Between a delivery robot's waist and its locker cabinet runs a cradle; this part covers its left half and comes off sideways to give access to the computer. The datum is the floor at the robot's centre, x right and y rearward. It surrounds a plate at z = 372.5 with edges at x = -228.5 and y = ±251.5. Two stays with M4 threads end at z = 487, at (-206.5, -140) and (-194, 227). They stand on the plate, each held by an M4 screw from below, and come off with this part. Cabinet covers start at z = 490.5, 216 mm from the middle. The cabinet's side panel passes down through the top, with its outer face at x = -199, from y = -190 to 195.5. A sensor panel fills the front up to x = -164.8, and the right half meets this one at x = 0 behind. Reach no further than x = -232 and y = ±266, which is 6 mm behind the face of the robot's safety edge. It takes knocks and cleaning; 1,000 a year.

The part has to blend a wide rim into a narrower cabinet, so it is doubly curved. At 1,000 a year that suits an ABS injection moulding with a 3 mm wall.

The rim's outside is at x = -232. Its inner face clears the plate by 0.5 mm, so the plate locates the cover. Above z = 440 the wall coves inward to x = -216 at z = 490, level with the cabinet's covers.

The top has an opening that is free toward the robot's middle. The cover can therefore slide on and off sideways past the cabinet's panel, with 1 mm beside it. The opening reaches further back near the middle, which also lets cables through.

Two countersunk M4 holes over the stays hold it. Their screws go in before the cover is slid on, because the cabinet's covers then hide the heads. To take it off, undo the stays' screws under the plate and slide the cover out with its stays. The sides have 1 degree of draft and the parting faces 0.5, so that a plain two-part mould opens vertically without slides. The gate sits on the lower rim, out of sight.

The part in build123d (millimetres):

```python
"""Cradle side left."""

import math
from functools import cache
from build123d import *

WALL, DRAFT, SEAM = 3, 1, 0.5  # moulded covers
BOSS_DRAFT = 0.5
PLATE_T = 4.76
CLEAR = {3: 3.4, 4: 4.5, 5: 5.5, 6: 6.6, 8: 9}  # clearance holes, ISO 273 medium
M4_SINK = 9.2
BASE_R = 55
BASE_Y = 255  # half length
CHASSIS_Z = 85
CHASSIS_TOP = CHASSIS_Z + PLATE_T
POST_L = 139
DECK_Z = CHASSIS_TOP + POST_L
DECK_TOP = DECK_Z + PLATE_T


def both(*spots):
    """These points and their mirror images left of the middle."""
    return [(side * x, *rest) for x, *rest in spots for side in (1, -1)]


CRADLE_Z = DECK_TOP + POST_L
CRADLE_X, LEDGE_Z, COLLAR_Z = 232, 440, 490
COLLAR = [(LEDGE_Z - 1, 225, -247, 247, 48, 48), (456, 221, -234, 245.7, 38, 47), (COLLAR_Z, 216, -219.5, 244, 24, 46)]  # z, half width, front, back, corner radii
STAYS = both((206.5, -140), (194, 227))
FASCIA_X = 165
FACE_Y = -216.5
FRAME_X = 199
FRAME_BACK = 199
FRAME_FRONT = FACE_Y + WALL
UP = (0, 0, 1)
DOWN = (0, 0, -1)
ON = (Align.CENTER, Align.CENTER, Align.MIN)


def lean(height, angle=DRAFT):
    return height * math.tan(math.radians(angle))


def level(z):
    return Plane.XY.offset(z)


def outline(plane, *corners):
    """A polygon on the plane; a third number rounds that corner."""
    with BuildSketch(plane) as sketch:
        Polygon(*[corner[:2] for corner in corners], align=None)
        for u, v, *radius in corners:
            if radius and radius[0] > 0:
                fillet(sketch.vertices().sort_by_distance((u, v, 0))[0], radius[0])
    return sketch.sketch.face()


def window(plane, u0, u1, v0, v1, r=0, r_far=None):
    """A rectangle between these limits, with round corners; r_far is for those at v1."""
    r_far = r if r_far is None else r_far
    return outline(plane, (u0, v0, r), (u1, v0, r), (u1, v1, r_far), (u0, v1, r_far))


def drafted(face, way, length, angle=DRAFT, edge=0):
    """The face drawn out along way, narrowing by the angle, its far edge rounded."""
    plane = Plane(face.center(), z_dir=way)
    flat = plane.to_local_coords(face)
    solid = Solid.extrude_taper(flat if flat.normal_at().Z > 0 else -flat, (0, 0, length), angle)
    if solid.center().Z < 0:
        solid = solid.mirror(Plane.XY)
    if edge:
        solid = solid.fillet(edge, solid.faces().sort_by(Axis.Z)[-1].edges())
    return plane.from_local_coords(solid)


def holes(spots, d, way, depth):
    with Locations(*[Plane(spot, z_dir=way) for spot in spots]):
        Cylinder(d / 2, depth, align=ON, mode=Mode.SUBTRACT)


def cones(spots, d0, d1, way, depth, mode=Mode.SUBTRACT):
    with Locations(*[Plane(spot, z_dir=way) for spot in spots]):
        Cone(d0 / 2, d1 / 2, depth, align=ON, mode=mode)


def at_z(spots, z):
    return [(x, y, z) for x, y in spots]


def cradle_body(inset=0):
    """The rim, and on it the collar that coves in to the cabinet."""
    with BuildPart() as body:
        add(drafted(window(level(CRADLE_Z), inset - CRADLE_X, CRADLE_X - inset, inset - BASE_Y, BASE_Y - inset, BASE_R - inset), UP, LEDGE_Z - CRADLE_Z - inset, edge=5 - inset))
        loft([window(level(z - inset), inset - x, x - inset, y0 + inset * 0.8, y1 - inset, r0 - inset, r1 - inset) for z, x, y0, y1, r0, r1 in COLLAR])
    return body.part


@cache
def cradle_side_form():
    with BuildPart() as form:
        add(cradle_body())
        split(bisect_by=Plane((SEAM / 2, 0, CRADLE_Z), z_dir=(1, 0, -lean(1, BOSS_DRAFT))))
        gap = FASCIA_X + SEAM / 2 + lean(COLLAR_Z - CRADLE_Z, BOSS_DRAFT)
        add(drafted(window(level(COLLAR_Z + 1), -gap, gap, -BASE_Y - 20, 0), DOWN, COLLAR_Z - CRADLE_Z + 2, BOSS_DRAFT), mode=Mode.SUBTRACT)
        cones(at_z(STAYS[::2], COLLAR_Z), M4_SINK, CLEAR[4], DOWN, (M4_SINK - CLEAR[4]) / 2)  # countersinks for the stays' screws
    return form.part


def make_cradle_side_right():
    with BuildPart() as side:
        add(cradle_side_form())
        add(cradle_body(WALL), mode=Mode.SUBTRACT)
        opening = outline(level(COLLAR_Z), (0, FRAME_FRONT + 2), (FRAME_X + 1, FRAME_FRONT + 2, 1), (FRAME_X + 1, FRAME_BACK - 2, 1), (150, FRAME_BACK - 2, 5), (150, 234, 10), (0, 234))
        extrude(opening, amount=WALL + 0.5, dir=DOWN, mode=Mode.SUBTRACT)  # for the cabinet and the trunk cables
        holes(at_z(STAYS[::2], COLLAR_Z), CLEAR[4], DOWN, WALL)
    return side.part


result = mirror(make_cradle_side_right(), Plane.YZ)
```
